This is a prosthetic thumb's lower segment. Datum: hinge middle; z along the hinge, x along the closed thumb.

- Mount: 3 mm pin; its knuckles, 8.4 mm across, begin at z = ±9, with a 9.2 mm round hollow between them. Its flat face passes through the hinge, its normal turned 10 degrees from x toward y. The thumb closes on it and opens 68 degrees. Recess: z = -17 to 18.5, its floor 5 mm behind that face.
- Spring on the pin: 5.3 mm outside, 9 mm long, 0.7 mm wire; a 6 mm leg along x at y = -2.3, z = -4.2.
- Doubled 0.7 mm cord, 49 N, from that face at y = 9, z = 1.5; it ends here under a 1.9 mm screw.
- Thumb tip: pivots along y at x = 33.5, z = 12, -25 to +35 degrees, M3 screw; fork y = -3.5 to 3.9, 9.4 mm deep round the pivot; 9.5 mm round bosses on its cheeks; stop faces at 105 and -30 degrees from x toward z. Clamped with 530 N by a 9 mm washer and two 10 mm disc springs, 2.1 mm in all.
- Lid over the cord's end, from y = 6.5, one 2.2 mm screw.

150 a year.

Hinge, cord way, clamp and pivot all meet in one block, with curved channels that no cutter reaches. It is powder printed in PA12, on its side, so that bending runs along the layers.

The hinge barrel is 8.4 mm across and ends at z = ±8.8, which leaves 0.2 mm to each knuckle. Its 3.4 mm bore turns freely on the pin, and a 6 mm pocket inside holds the spring.

Two heels reach 6.8 mm from the hinge and lie flat on the mount when closed. The cord runs through the 3 mm gap between them, so its pull seats both.

At the pivot an 18 mm round tongue, 7 mm thick, enters the fork. The washer and disc springs are sunk in it, leaving a 4.6 mm floor. The washer presses on it with 530 N over 54 mm², about 10 MPa. Shoulders beside the tongue stop the tip at both ends.

Under the lid a pocket gives access to the cord's clamp screw.

The model, in build123d:

```python
"""Thumb base."""

import math
from functools import cache
from build123d import *

GAP = 0.3  # between printed pieces that slide or nest
PILOT = 1.7
CHANNEL_D = 2
CHANNEL_BEND = 3
THUMB_TURN = -10
RECESS_Z = (-17, 18.5)
THUMB_Z = (RECESS_Z[0] + 0.4, RECESS_Z[1] - 0.4)
KNUCKLE_R, KNUCKLE_FROM = 4.2, 9
THUMB_STOP = 6.8  # reach of the two heels that the cord pulls against the mount
THUMB_BORE = 3.4
MOUNT_SLOT = (9, 1.5)
THUMB_ROWS = [(-6, -7.5, 14, -24, 21, 5), (2, -7.5, 14, -21.5, 20, 5), (10, -7.5, 13, -17.5, 19, 4.5), (18, -7.6, 12, -13.8, 18, 4), (26, -8.2, 10.5, -8.3, 18.8, 3.2), (33, -8.5, 9.2, -1, 20.5, 3), (40, -8, 8, 7, 22, 3)]  # x, y0, y1, z0, z1, fullness
PIVOT = (33.5, 12)
PIVOT_BOSS = 9.5
TONGUE_R, TONGUE_HALF, SHOULDERS = 9, 3.5, (-65, 130)
THUMB_SEAM = ((32.5, -3), (25, 15.5))  # x, z: the band by the pivot
THUMB_COVER = [(12.5, 6), (27, 6), (30.5, 0), (22, -8), (12.5, -12)]
THUMB_COVER_Y, THUMB_SCREW = 6.5, (22.5, 2)
THUMB_CLAMP = (16.2, -4, 0.5)  # x, z and the floor's y
PIVOT_FLOOR = 1.1
PIVOT_WASHER = 0.8
DISC_D = 10
THUMB_SPRING = (0.7, 2.3, 11, 0.75, 6, -4.2)  # wire, coil radius, turns, pitch, leg, height
X, Y, Z = Vector(1, 0, 0), Vector(0, 1, 0), Vector(0, 0, 1)
CUT, KEEP = Mode.SUBTRACT, Mode.INTERSECT


def polar(r, angle, about=(0, 0)):
    return about[0] + r * math.cos(math.radians(angle)), about[1] + r * math.sin(math.radians(angle))


def facing(at, z_dir):
    return Plane(at, z_dir=z_dir).location


def block(x0, x1, y0, y1, z0, z1):
    return Solid.make_box(abs(x1 - x0), abs(y1 - y0), abs(z1 - z0), Plane((min(x0, x1), min(y0, y1), min(z0, z1))))


def rod(d, z0, z1, place=Location()):
    """A round boss or hole along the z of a place."""
    return Solid.make_cylinder(d / 2, z1 - z0, Plane(place).offset(z0))


def across(x, z, y=0):
    return facing((x, y, z), Y)


def outline(points, plane=Plane.XY):
    """A closed sketch through corners (u, v), or (u, v, radius) where one is rounded."""
    face = Face(Wire.make_polygon([p[:2] for p in points]))
    for u, v, r in (p for p in points if len(p) == 3):
        face = face.fillet_2d(r, [face.vertices().sort_by_distance((u, v, 0))[0]])
    return plane * face


def side_cut(points, y0, y1):
    """A side view in x and z, drawn out across y."""
    return Solid.extrude(outline(points, Plane.XZ.offset(-y0)), Y * (y1 - y0))


def plan_cut(points, z0, z1):
    return Solid.extrude(outline(points, Plane.XY.offset(z0)), Z * (z1 - z0))


def oval(u0, u1, v0, v1, below, above, mid=None):
    """16 points round a section; a fullness of 2 gives an ellipse, 5 nearly a square."""
    mid, points = (v0 + v1) / 2 if mid is None else mid, []
    for k in range(16):
        c, s = polar(1, 22.5 * k + 90)
        n = above if s > 0 else below
        r = (abs(c) ** n + abs(s) ** n) ** (-1 / n)
        points.append(((u0 + u1) / 2 + r * c * (u1 - u0) / 2, mid + r * s * (v1 - mid if s > 0 else mid - v0)))
    return points


def skin(rings):
    return Solid.make_loft([Wire([Edge.make_spline([Vector(p) for p in ring], periodic=True, parameters=list(range(len(ring) + 1)))]) for ring in rings])


def channel(points, bend=CHANNEL_BEND, d=CHANNEL_D):
    """A cord's way: straight runs with round bends."""
    with BuildLine() as line:
        FilletPolyline(*points, radius=bend)
    path = line.wire()
    return Solid.sweep(Face(Wire.make_circle(d / 2, Plane(path @ 0, z_dir=path % 0))), path)


@cache
def thumb_skin():
    return skin([[(x, y, z) for y, z in oval(y0, y1, z0, z1, n, n)] for x, y0, y1, z0, z1, n in THUMB_ROWS])


def thumb_plan():
    """The thumb base from above: its flat back is the backstop, its bevel stays clear of the mount."""
    return plan_cut([(0, -KNUCKLE_R + 0.1), (45, -16), (45, 16), (13, 16), (0, 1)], THUMB_Z[0], 25)


def sector(a0, a1, half):
    """A wedge about the thumb's pivot."""
    return side_cut([PIVOT, *[polar(40, a0 + (a1 - a0) * k / 4, PIVOT) for k in range(5)]], -half, half)


def run_out(points, by):
    """The same way, longer at both ends."""
    return [points[0] + (points[0] - points[1]).normalized() * by[0], *points[1:-1], points[-1] + (points[-1] - points[-2]).normalized() * by[1]]


def thumb_cover_room(play=0.0):
    face = outline([(*p, 1.5) for p in THUMB_COVER], Plane.XZ.offset(-THUMB_COVER_Y))
    return Solid.extrude(Face(face.outer_wire().offset_2d(play)) if play else face, Y * 10)


THUMB_CORD = [Vector(x, y, MOUNT_SLOT[1]) for x, y in ((6.5, 8.5), (7.8, 8.8), (14.5, 3.2))]

wire, coil, _, _, leg, height = THUMB_SPRING
heel = [(0, 3), (0, THUMB_STOP), (2, THUMB_STOP + 0.5), (9, 5), (3, 1)]
(x0, z0), (x1, z1) = THUMB_SEAM
with BuildPart() as base:
    add(thumb_skin())
    add(side_cut([(-1, THUMB_Z[1]), (20.5, THUMB_Z[1], 1), (17.8, -12.6, 4), (8, THUMB_Z[0] - 0.4), (-1, THUMB_Z[0] - 0.4)], -13, -2))  # the heel that rests in the recess
    add(thumb_plan() - side_cut([(-1, THUMB_Z[1]), (21, THUMB_Z[1]), (33, 26), (-1, 26)], -20, 20), mode=KEEP)
    add(sector(*SHOULDERS, 20), mode=CUT)
    add(rod(PIVOT_BOSS + 0.8, -15, 15, across(*PIVOT)), mode=CUT)
    add(side_cut([(x0, z0), (x0 + 0.6, z0), (x1 + 0.6, z1), (x1, z1)], 5, 15) - Pos(0, -0.4) * thumb_skin(), mode=CUT)
    add(rod(2 * TONGUE_R, -TONGUE_HALF, TONGUE_HALF, across(*PIVOT)))
    add(rod(2 * KNUCKLE_R, -KNUCKLE_FROM, KNUCKLE_FROM))
    add([block(-6, KNUCKLE_R + 0.6, -9, 9, KNUCKLE_FROM - 0.2, 25), block(-6, KNUCKLE_R + 0.6, -9, 9, -25, -KNUCKLE_FROM + 0.2)], mode=CUT)
    add([Rot(0, 0, -THUMB_TURN) * plan_cut(heel, *span) for span in ((0.5 - KNUCKLE_FROM, MOUNT_SLOT[1] - 1.5), (MOUNT_SLOT[1] + 1.5, KNUCKLE_FROM - 0.5))])
    add([rod(2 * coil + wire + 0.7, height - 0.7, 0.7 - height), block(-6, 0, -6, 6, height - 0.7, 0.7 - height), rod(1.3, -1, leg + 1, facing((0, 0.3 - coil, height), X))], mode=CUT)  # the spring's seat
    add([rod(THUMB_BORE, -20, 20), rod(THUMB_BORE, -15, 15, across(*PIVOT)), rod(9.4, PIVOT_FLOOR, 15, across(*PIVOT))], mode=CUT)
    add(rod(DISC_D + GAP, PIVOT_FLOOR + PIVOT_WASHER / 2, TONGUE_HALF, across(*PIVOT)), mode=CUT)
    add(thumb_cover_room(0.2), mode=CUT)
    add(side_cut([(13.5, 4.5, 1), (19, 4.5, 1), (19, -7, 1), (13.5, -9.5, 1)], THUMB_CLAMP[2], 8), mode=CUT)  # room for the cord's end
    add(rod(1.5, -5, 1, across(*THUMB_CLAMP)), mode=CUT)
    add([channel(run_out(THUMB_CORD, (3, 1))), rod(PILOT, 0, 8, across(*THUMB_SCREW))], mode=CUT)

result = base.part
```
